Please design the top of a drone motor's rotor. It joins the magnet ring to the shaft and gives the propeller its seat. Heights are in mm above the motor's mounting face.

- Shaft: 5.512 diameter for a press fit, above a 6.6 collar whose top is at 18.
- Propeller: hub 13.6 across, seated at 24, clamped down by a nut on the shaft. Outside 8 mm radius, stay below 23 for the blades.
- Ring: steel, bore 30.6, outside 33.4, top edge at 19, glued on.
- Magnets: 14, each 4.5 wide and 1.1 thick, against the ring's bore from 8.5 to 17.5. They must be evenly spaced.
- Inside: a stator 28 across up to 17, its windings up to 19 between radii 8.2 and 12.9, and a fixed 13 tube up to 17.

Speed 22,000 rpm, peak torque 0.32 N m. The windings need cooling air. 6,000 a year.

What matters at 22,000 rpm is that ring, shaft and propeller share an axis. So propeller seat, rim, spigot and bore are turned in one chucking from 7075-T6, strong and light. The hollow, vents and slots are milled from below, and the cap is anodised black with its bore masked: a film 0.01 mm thick would close the bore by about 0.01 mm and nearly double the press on the shaft.

The hub is 12 mm across and runs from 18 to 24. It stands on the shaft's collar, so the propeller nut squeezes solid metal and doesn't bend the web. The 5.5 mm bore is 0.012 mm smaller than the shaft.

A 2 mm web starts at 20.5, which leaves 1.5 mm above the windings. Three windows let air through and leave three spokes 4.4 mm wide, with 2.2 mm corner radii.

The spigot is 30.56 mm across and reaches down to 13.5, a glue gap of 0.02 mm all round. Fourteen slots, 4.6 mm wide, run up it to 17.5. Each holds the top 4 mm of a magnet: they space the magnets without a jig and help the glue carry the torque.

The model, in build123d:

```python
"""Bell cap."""

from build123d import *

BELL_D = 33.4
SEAT_Z = 24
TUBE_TOP = 17
STATOR_D = 28
AIR_GAP, MAGNETS, MAGNET_T, MAGNET_W, MAGNET_Z, MAGNET_H = 0.2, 14, 1.1, 4.5, 8.5, 9
RING_TOP = 19
BOND_LINE = 0.04
SLOT_PLAY = 0.1
RING_BORE = STATOR_D + 2 * (AIR_GAP + MAGNET_T)  # leaves 1.4 of steel behind the magnets, which returns their flux at under 1.7 T
CAP_SPIGOT_Z, CAP_ROOM_D, CAP_WEB_Z, CAP_RIM_Z, CAP_TOP, CAP_BEVEL, CAP_HUB_D, SEAT_D, SEAT_FOOT_D = 13.5, 28.6, 20.5, 21.3, 22.5, 1.2, 12, 12, 14
SPOKES, SPOKE_W, VENT_IN, VENT_OUT, VENT_R = 3, 4.4, 7.2, 14, 2.2
SHAFT_SEAT_D = 5.5
COLLAR_H = 1
UP = (Align.CENTER, Align.CENTER, Align.MIN)


def turned(profile):
    """A solid of revolution about z from (radius, z) points."""
    with BuildPart(mode=Mode.PRIVATE) as part:
        with BuildSketch(Plane.XZ):
            Polygon(*profile, align=None)
        revolve(axis=Axis.Z)
    return part.part


def bell_vents():
    with BuildSketch(mode=Mode.PRIVATE) as vents:
        Circle(VENT_OUT)
        Circle(VENT_IN, mode=Mode.SUBTRACT)
        with PolarLocations(0, SPOKES):
            Rectangle(BELL_D, SPOKE_W, align=(Align.MIN, Align.CENTER), mode=Mode.SUBTRACT)
        fillet(vents.vertices(), VENT_R)
    return vents.sketch


rim, spigot, bore, hub_z = BELL_D / 2, RING_BORE / 2 - BOND_LINE / 2, SHAFT_SEAT_D / 2, TUBE_TOP + COLLAR_H
with BuildPart() as cap:
    add(turned([(bore, hub_z), (CAP_HUB_D / 2, hub_z), (CAP_HUB_D / 2, CAP_WEB_Z), (CAP_ROOM_D / 2, CAP_WEB_Z), (CAP_ROOM_D / 2, CAP_SPIGOT_Z), (spigot, CAP_SPIGOT_Z), (spigot, RING_TOP), (rim, RING_TOP),
                (rim, CAP_RIM_Z), (rim - CAP_BEVEL, CAP_TOP), (SEAT_FOOT_D / 2, CAP_TOP), (SEAT_D / 2, SEAT_Z), (bore, SEAT_Z)]))
    extrude(bell_vents(), amount=SEAT_Z, mode=Mode.SUBTRACT)
    with PolarLocations(RING_BORE / 2, MAGNETS):  # slots that hold each magnet upright over 4 mm and carry its torque
        Box(2 * (MAGNET_T + 0.5), MAGNET_W + SLOT_PLAY, MAGNET_Z + MAGNET_H, align=UP, mode=Mode.SUBTRACT)

result = cap.part
```
